This plate joins a robot arm's foot to a café counter whose threads do not match it. Measured from the centre of its top face, the Ø149 foot brings four M8 screws on Ø132 at 0°, 90°, 180° and 270°, and two Ø6 dowels on Ø102 at 135° and 315°; the counter below has eight M6 threads on Ø120, the first at 22.5°, and the foot covers their screw heads. The stretched arm tilts the joint with about 160 N m, the counter is wiped daily, everything must stay inside a 200 mm circle, and 200 are needed a year.

Two screw patterns have to share one flat disc, and the foot must sit flat over the counter's screws. I laser-cut the disc from 10 mm S235, bevel it, then drill, tap and paint it.

The M8 threads run through the full 10 mm, which is 1.25 diameters. Even if one screw took the whole tilting moment across the circle, it would carry 160 / 0.132 = 1.2 kN, which is light work for an M8. The M6 holes are countersunk to Ø13.4, so their heads lie flush under the foot. The dowel holes are reamed 6 mm deep and stay blind, so the pins cannot drop through.

Ø178 leaves 14.5 mm of plate visible round the foot and stays inside the 200 mm circle. The rim is 4 mm high, with a 6 mm bevel beneath it. Its top edge is broken by 0.4 mm because hands and cloths meet it.

CAD program (FreeCAD, mm):

```python
"""Table plate. z = 0 is its underside; the top face, from whose centre the foot's pattern is measured, lies at z = 10."""

import FreeCAD as App
import Part
from FreeCAD import Vector
from math import cos, radians, sin

EDGE_BREAK = 0.4
CLEAR = {2: 2.4, 2.5: 2.9, 3: 3.4, 4: 4.5, 6: 6.6, 8: 9}
SUNK_HEAD = 2.24  # ISO 10642: head over thread
PLATE_D, PLATE_RIM = 178, 4
PLATE_T = 10
BASE_CIRCLE = 132
TABLE_CIRCLE = 120
BASE_DOWEL_CIRCLE = 102
DOWN = Vector(0, 0, -1)


def polar(r, angle, z=0):
    return Vector(r * cos(radians(angle)), r * sin(radians(angle)), z)


def spaced(count, first=0):
    return [first + k * 360 / count for k in range(count)]


def axial(circle, angles, z):
    return [polar(circle / 2, a, z) for a in angles]


def drill_size(d, depth):
    """Diameter and full depth of the drill that starts a reamed hole."""
    return round(d - (0.2 if d > 3 else 0.1), 1), depth + 0.6


def plate_holes():
    holes = []
    # tapped
    for at in axial(BASE_CIRCLE, spaced(4), PLATE_T):
        holes.append(Part.makeCylinder(8 / 2, PLATE_T, at, DOWN))
    # reamed
    drill_d, drill_depth = drill_size(6, 6)
    for at in axial(BASE_DOWEL_CIRCLE, spaced(2, 135), PLATE_T):
        holes.append(Part.makeCylinder(6 / 2, 6, at, DOWN))
        holes.append(Part.makeCylinder(drill_d / 2, drill_depth, at, DOWN))
    # drilled and countersunk
    sink = SUNK_HEAD * 6
    for at in axial(TABLE_CIRCLE, spaced(8, 22.5), PLATE_T):
        holes.append(Part.makeCylinder(CLEAR[6] / 2, PLATE_T, at, DOWN))
        holes.append(Part.makeCone(sink / 2, 1, sink / 2 - 1, at, DOWN))
    return holes


r = PLATE_D / 2
bevel = PLATE_T - PLATE_RIM
half_section = Part.Face(Part.makePolygon([
    Vector(0, 0, 0),
    Vector(r - bevel, 0, 0),
    Vector(r, 0, bevel),
    Vector(r, 0, PLATE_T - EDGE_BREAK),
    Vector(r - EDGE_BREAK, 0, PLATE_T),
    Vector(0, 0, PLATE_T),
    Vector(0, 0, 0),
]))
plate = half_section.revolve(Vector(0, 0, 0), Vector(0, 0, 1), 360)

result = plate.cut(plate_holes())
Part.show(result)
```
